- Keeps a shaft seal in its bore and grit off its lip, on pump and drive housings of a pool cleaner.
- Seal: 6 × 16 × 5, flush with the housing's face.
- Shaft: 6 diameter, turning.
- Housing: three holes for 2.9 thread-forming screws, evenly spaced on a radius of 11.5.
- On the drives a rotating hub, up to 8.4 in radius, starts 3 above the face.
- Air warmed in the sun can press the seal outward with about 2.5 N.
- Chlorinated water.
- 20,000 a year.

With only 3 mm under the rotating hub, the cover has to be a flat plate. At 2.5 mm it leaves 0.5 mm of running room.

The centre hole is 8 mm, 1 mm clear of the shaft all round. The plate then overlaps the seal's body from a radius of 4 to 8, enough to hold it in and to keep coarse grit away. The screws pass through 3.3 mm holes on the 11.5 mm radius. Their heads lie just outside the hub's sweep. The rim extends 3.6 mm past the screw centres, to a diameter of 30.2 mm, so each head bears fully.

Three screws share 2.5 N, so stress plays no part in the choice. ABS does not corrode, and moulding gives the holes without further work. With no ribs or steps it has no wrong side up.

CAD program (CadQuery, mm):

```python
"""Seal cover."""

from math import cos, radians, sin
import cadquery as cq

WALL = 2.5
CLEAR = {2.9: 3.3, 3: 3.4, 3.5: 3.9, 4.2: 4.6}
SHAFT_D = 6
SEAL_CIRCLE = 11.5


def polar(radius, angle, centre=(0, 0)):
    return (centre[0] + radius * cos(radians(angle)), centre[1] + radius * sin(radians(angle)))


SEAL_SCREWS = [polar(SEAL_CIRCLE, 60 + 120 * k) for k in range(3)]

result = (
    cq.Workplane("XY")
    .circle(SEAL_CIRCLE + 3.6)
    .circle(SHAFT_D / 2 + 1)
    .pushPoints(SEAL_SCREWS)
    .circle(CLEAR[2.9] / 2)
    .extrude(WALL)
)
```
